When a sweeper's tail gate is shut, its steel floor closes the bottom of the litter hopper. A seal must bridge the gap between that floor and the hopper's fixed front wall.

Datum: the top edge of a ledge on the front wall.
- The ledge is 536 mm long and 27 mm wide, and slopes 45° down toward the gate. The seal is glued on it.
- The plane of the ledge meets the shut floor 55 mm down the slope.
- From 45 mm down, flanges and foam strips fill both ends outside ±254 mm from the middle.
- Up to 50 kg of wet litter lies above. The floor swings down and away at each emptying, and comes back from below.
- Rain, sun and frost.
- 100 a year.

A flap that slopes down on to the floor is pressed tighter by the litter's own weight, where a squeezed cord would need force from the gate. The flap also gives way when the floor returns from below.

It is cut from 2 mm EPDM sheet, which bears weather and frost, on a steel-rule die. The flap is 57 mm long: 27 mm are glued to the ledge and 30 mm are free. As the floor lies 55 mm down the slope, it lifts the tip by about 2 mm and so keeps it in contact.

The upper part is 535 mm wide, which leaves 0.5 mm at each end of the ledge. The last 14 mm narrow to 507 mm, so the tip lies between the flanges with 0.5 mm to spare instead of riding up on them. All corners have a 1 mm radius.

The model, in CadQuery:

```python
"""Lip seal. Its tip stands on the shut gate's floor, and the litter's weight presses it tighter."""

import cadquery as cq

FLAP_T = 2
HOPPER_Y = 270
HOPPER_T = 2
SEAL_W = 12
SEAL_Y = 260.5
LIP_SEAL_H = 57


def lip_seal_outline():
    """Notched for the sill seals and their flanges."""
    wide, narrow, notch = HOPPER_Y - HOPPER_T - 0.5, SEAL_Y - SEAL_W / 2 - 1, LIP_SEAL_H - 14
    half = [(wide, 0), (wide, notch), (narrow, notch), (narrow, LIP_SEAL_H)]
    return half + [(-x, y) for x, y in half[::-1]]


seal = (
    cq.Workplane("XY")
    .polyline(lip_seal_outline())
    .close()
    .extrude(FLAP_T)
    .edges("|Z")
    .fillet(1)
)

result = seal
```
